Wheels and guide rollers of an outdoor cleaning robot have hubs moulded in PA6-GF30. This part sits in the middle of each hub and passes the drive from shaft to plastic.

- Shaft: 14.97 mm, with a 5 × 5 × 25 mm parallel key whose top stands 9.5 mm from the axis.
- Hub boss: 32 mm outside, 40 mm long. The plastic is moulded round this part, which stands on a pin in the mould.
- A 22 mm cap on an M6 screw presses one end, and a 20 mm sleeve supports the other. The plastic must not carry this clamp.
- Torque: up to 17 N·m, both ways.
- Hubs are changed in the field, so they must slide on by hand.
- Yearly need: 12,000.

The key is what rules out plain plastic. It pushes with 17 N·m / 7.5 mm = 2,270 N on about 39 mm² of keyway side, or 58 MPa, which hot nylon would creep under. 6061-T6 takes it.

Outside, the bush is 25 mm in diameter and knurled, leaving 3.5 mm of plastic in the boss. There the same torque spreads over 3,140 mm² and shears the plastic at only 0.4 MPa.

The bush is 40 mm long, the full length of the boss, so cap and sleeve clamp metal from end to end.

The bore is reamed to 15.1 mm to slide on by hand, with a 16 mm countersunk mouth at the end that meets the shaft first. The keyway is broached 5.03 mm wide, to keep play low when the drive reverses, and reaches 9.8 mm from the axis, 0.3 mm above the key. Knurl, bore and parting off are done in one holding on the lathe.

The part in build123d (millimetres):

```python
"""Hub bush. Knurled, and moulded into the hub: it takes the key and the end screw's clamp."""

from build123d import *

HUB_BOSS_L = 40
HUB_BUSH_D = 25
HUB_MOUTH = 16
KEY_W = 5
KEYWAY_TOP = 9.8
HUB_KEYWAY = 5.03
SLIP_BORE = 15.1
BASE = (Align.CENTER, Align.CENTER, Align.MIN)


def keyed_bore(d, key=KEY_W):
    with BuildSketch() as bore:
        Circle(d / 2)
        Rectangle(KEYWAY_TOP, key, align=(Align.MIN, Align.CENTER))
    return bore.sketch


with BuildPart() as bush:
    Cylinder(HUB_BUSH_D / 2, HUB_BOSS_L, align=BASE)
    with Locations(Rot(180, 0, 0)):
        CounterSinkHole(SLIP_BORE / 2, HUB_MOUTH / 2, counter_sink_angle=90)
    with BuildSketch():
        add(keyed_bore(SLIP_BORE, HUB_KEYWAY))
    extrude(amount=HUB_BOSS_L, mode=Mode.SUBTRACT)

result = bush.part
```
